The rotor of a small servo motor carries two rows of eight magnets on its shaft. Four of these pieces, end to end over 75 mm, hold the magnets and close the field behind them.

- Shaft: 24.96 diameter, with one straight key, 4 wide, whose top is 14.0 from the axis.
- Magnets: flat backs 12.4 wide, 16 from the axis, every 45°, bonded on. Each is 37.5 long and spans two pieces.
- The two rows are turned 7.5° against each other; the key is common to both.
- Peak torque is 11.9 N m over all four, so 3.0 N m each, reversing often. Speed is up to 4500 rpm.
- 40,000 pieces a year, and one kind of piece should serve both rows.

One piece can serve both rows if its flats sit off-centre to the keyway. The nearest flat lies 18.75° from it. Turned end for end, the piece puts that flat at -18.75°, and with flats every 45° the rows differ by the 7.5° asked.

The outline is an octagon, 32 across flats. Its corners are rounded by 1, which leaves flats of 12.4 for the magnets. The section is constant along the axis, so it can be pressed from iron powder round a keyed rod and sintered. At 18.75 long the pressing is short enough to fill and compact evenly.

The bore is ground to 25, which leaves 0.04 across for retaining compound. Over that surface 3.0 N m makes only 0.18 MPa, and the bond takes up the key's play when torque reverses. The keyway ends 14.3 from the axis, with 1.9 mm of metal outside it. Both ends of the bore have a lead-in.

The model, in OpenSCAD:

```openscad
// Rotor core.

$fn = 96;

LEAD_IN = 0.5;
SHEET = 0.5;
SHEETS = 150;
STACK = SHEETS * SHEET;
POLES = 8;
ROW_OFFSET = 7.5;
CORE_FLATS = 32;
CORE_SEAT_D = 25;
CORES = 4;
CORE_L = STACK / CORES;
ROTOR_KEY = [4, 63, 2.5];  // DIN 6885 A: width, length, depth in the shaft
SPIGOT_PLAY = 0.04;

FIRST_FLAT = 180 / POLES - ROW_OFFSET / 2;  // from the keyway: a core that is turned end for end gives the other row

CORNER_R = 1;
KEYWAY_R = 0.25;
eps = 0.01;


module core_outline() {
    rotate(FIRST_FLAT + 180 / POLES)
        offset(r = CORNER_R)
            circle(r = (CORE_FLATS / 2 - CORNER_R) / cos(180 / POLES), $fn = POLES);
}


module core_keyway() {
    length = CORE_SEAT_D / 2 - ROTOR_KEY[2] + ROTOR_KEY[0] + 0.3;
    width = ROTOR_KEY[0] + SPIGOT_PLAY;
    translate([0, -width / 2])
        offset(r = KEYWAY_R) offset(delta = -KEYWAY_R)
            square([length, width]);
}


module lead_in() {
    r = (CORE_SEAT_D + 0.2) / 2;
    translate([0, 0, CORE_L / 2 - LEAD_IN])
        cylinder(h = LEAD_IN + eps, r1 = r, r2 = r + LEAD_IN + eps);
}


bore = CORE_SEAT_D;

difference() {
    linear_extrude(height = CORE_L, center = true)
        difference() {
            core_outline();
            circle(d = bore);
            core_keyway();
        }
    lead_in();
    mirror([0, 0, 1]) lead_in();
}
```
